Inside an aeroplane's pod, a drawer with battery and camera slides on a floor that hangs from a deck. This part joins floor and deck, and guides the drawer; it is used at two stations.

Datum: y from the centre plane, z up from the belly, in mm.

- Floor: 3 thick, underside at z = 26, with slots open to its edges from y = 40.3 outward.
- Deck: 3 thick, underside at z = 110, with slots for tenons centred on y = ±46.15.
- Drawer sides: y 40 to 43, z 29 to 57, sliding fore and aft. Above them the load is up to 79 wide and reaches z = 102.
- At the front station a tooth on each drawer side, z 57 to 64, must be stopped.
- Pod wall inside: half width 46 at z = 22, 53 at z = 33, 57 at z = 50.
- 5 g landing with a 3 kg drawer: 147 N down, or 74 N aft on each tooth.
- 4,000 a year.

The load has to pass between floor and deck without a bar across the top, so the part is a U. It is flat, and 3 mm plywood cut by laser needs no mould.

The legs reach out to y = 52, and the lower corners are cut off to follow the round belly. Beside the drawer the legs step back to y = 43.3, which gives the sides 0.3 mm of play. Above z = 57.3 they come in again to y = 40.3. These shoulders keep the drawer from lifting, and at the front station they stop its teeth.

In a single layer, the front legs would be too weak for that stop. Each tooth pushes with 74 N at about z = 60.7, on a leg that spans the 81 mm from floor to deck. At the step, 28.3 mm above the floor, the bending moment is 74 × 49.3 / 81 × 28.3 = 1,275 N mm. One layer there is 8.7 wide and 3 thick, 13 mm³, so the stress would be 98 N/mm², and 3 mm birch plywood bears about 65 along its outer grain. The drawer's lug, glued to the front of each leg up to z = 50, would be peeled off by this push and isn't counted. So the front former has a strip of the same plywood, 8.5 x 81 x 3, glued to the back of each leg from y = 43.5 to 52, with the outer grain upright in both and the strip's lower outer corner cut off like the leg's. The strips stand on the floor. They are glued on after the legs have gone up through its slots, which let only 3 mm through, and before the deck is put on. The model below is the front former with its strips on; the rear one stops no teeth and goes without them. At 6 mm thick the leg sees at most 28 N/mm².

The drawer's sides stand on ledges level with the floor, right at the foot of each leg, so the 7 mm bar under the floor is hardly bent. A tenon 6 mm wide on each leg goes up through the deck.

The model, in FreeCAD:

```python
"""Former. A U that carries the floor from the deck. The drawer's sides run between its legs, under two shoulders; x and y are the pod's y and z."""

import FreeCAD as App
import Part
from FreeCAD import Vector

PLY = 3
FLOOR_Z = 26
DECK_Z = 110
FORMER = [(36, 19), (52, 31)]
FORMER_TENON = 6
STRIP = 8.5  # width of the strip behind each front leg; it keeps clear of the drawer's side
TRAY_HALF = 40
SIDE_TOP = 57
TRAY_PLAY = 0.3


def about_upright(half):
    """The corners of an outline that is symmetric about its upright axis, anticlockwise, from those of its right side."""
    return half + [(-u, v) for u, v in half[::-1]]


FLOOR_TOP = FLOOR_Z + PLY
DECK_TOP = DECK_Z + PLY
TRACK_HALF = TRAY_HALF + PLY + TRAY_PLAY


def former_tenon():
    middle = (TRAY_HALF + TRAY_PLAY + FORMER[-1][0]) / 2
    return middle - FORMER_TENON / 2, middle + FORMER_TENON / 2


def plate(corners, z):
    """A sheet of ply with the given outline, its underside at z."""
    points = [Vector(x, y, z) for x, y in corners]
    return Part.Face(Part.makePolygon(points + points[:1])).extrude(Vector(0, 0, PLY))


(y0, y1), outer, inner, shoulder = former_tenon(), FORMER[-1][0], TRAY_HALF + TRAY_PLAY, SIDE_TOP + TRAY_PLAY
half = [*FORMER, (outer, DECK_Z), (y1, DECK_Z), (y1, DECK_TOP), (y0, DECK_TOP), (y0, DECK_Z), (inner, DECK_Z),
        (inner, shoulder), (TRACK_HALF, shoulder), (TRACK_HALF, FLOOR_TOP), (inner, FLOOR_TOP), (inner, FLOOR_Z)]
(low_y, low_z), (_, corner_z) = FORMER
heel = low_y + (FLOOR_TOP - low_z) * (outer - low_y) / (corner_z - low_z)  # where the cut corner meets the floor's top
strip = [(outer - STRIP, FLOOR_TOP), (heel, FLOOR_TOP), (outer, corner_z), (outer, DECK_Z), (outer - STRIP, DECK_Z)]
former = plate(about_upright(half), 0)
# Front station only: the strips, cut separately and glued on when the legs are through the floor
strips = [plate(corners, PLY) for corners in (strip, [(-y, z) for y, z in strip[::-1]])]
former = former.multiFuse(strips).removeSplitter()

result = former
Part.show(result)
```
